- Carries a servo's motion to a drone's aileron, elevator or rudder.
- Datum: the horn's pin axis. The servo arm's pin is parallel to it, 50 mm ahead.
- Both arms are 17 mm long and 3 mm thick, with round ends of 4 mm (horn) and 3.6 mm (servo) radius. Each has a plain bore for a 3 mm pin, and turns up to 28° either way.
- Servo: 2.5 N·m at its peak, so 147 N along the link in mid-travel and 167 N at 28°, where the lever is down to 15 mm, in push and pull.
- Play must stay small, since flutter starts from it.
- A cover leaves 9.2 mm of width, and 4.6 mm above the pins.
- Rain, vibration.
- 150 a year: five in each aircraft.

A bent wire in two holes would be cheaper, but it pushes from one side of each arm and adds play. A fork at each end holds the pin on both sides of the arm, so the push stays in line.

The link is a bar of 6061-T6, 57 mm long, 8 wide and 7 high. Slots of 3.4 mm leave the 3 mm arms 0.2 mm at each side. They run 11 mm in from the pin, well past the arms' 4 mm ends, so the arms can swing.

The tines are 2.3 mm thick. Across the hole 167 N meets 2 × 2.3 × (7 - 3) = 18 mm², which is 9 MPa. Size comes from the pins, not from strength: coiled spring pins, 3.25 mm when free, grip in reamed 3 mm holes and turn only in the arms. The 50 mm pitch equals the distance from servo shaft to hinge, so the surface follows the servo one to one. Milling in two set-ups suits 150 a year.

CAD program (FreeCAD, mm):

```python
"""Link."""

import FreeCAD as App
import Part
from FreeCAD import Vector

SERVO_X = 50
LINK, FORK = (8, 7), (3.4, 11)
Y = Vector(0, 1, 0)


def slot(x):
    r = FORK[0] / 2
    c = FORK[1] - r
    z = -LINK[1] / 2
    edges = [
        Part.LineSegment(Vector(x - c, -r, z), Vector(x + c, -r, z)).toShape(),
        Part.Arc(Vector(x + c, -r, z), Vector(x + c + r, 0, z), Vector(x + c, r, z)).toShape(),
        Part.LineSegment(Vector(x + c, r, z), Vector(x - c, r, z)).toShape(),
        Part.Arc(Vector(x - c, r, z), Vector(x - c - r, 0, z), Vector(x - c, -r, z)).toShape(),
    ]
    return Part.Face(Part.Wire(edges)).extrude(Vector(0, 0, LINK[1]))


LINK_END = 3.5
LINK_HOLES = [Part.makeCylinder(3 / 2, LINK[0] + 2, Vector(x, -LINK[0] / 2 - 1, 0), Y) for x in (0, SERVO_X)]

part = Part.makeBox(SERVO_X + 2 * LINK_END, LINK[0], LINK[1], Vector(-LINK_END, -LINK[0] / 2, -LINK[1] / 2))
for x in (0, SERVO_X):
    part = part.cut(slot(x))
for hole in LINK_HOLES:
    part = part.cut(hole)

result = part.removeSplitter()
Part.show(result)
```
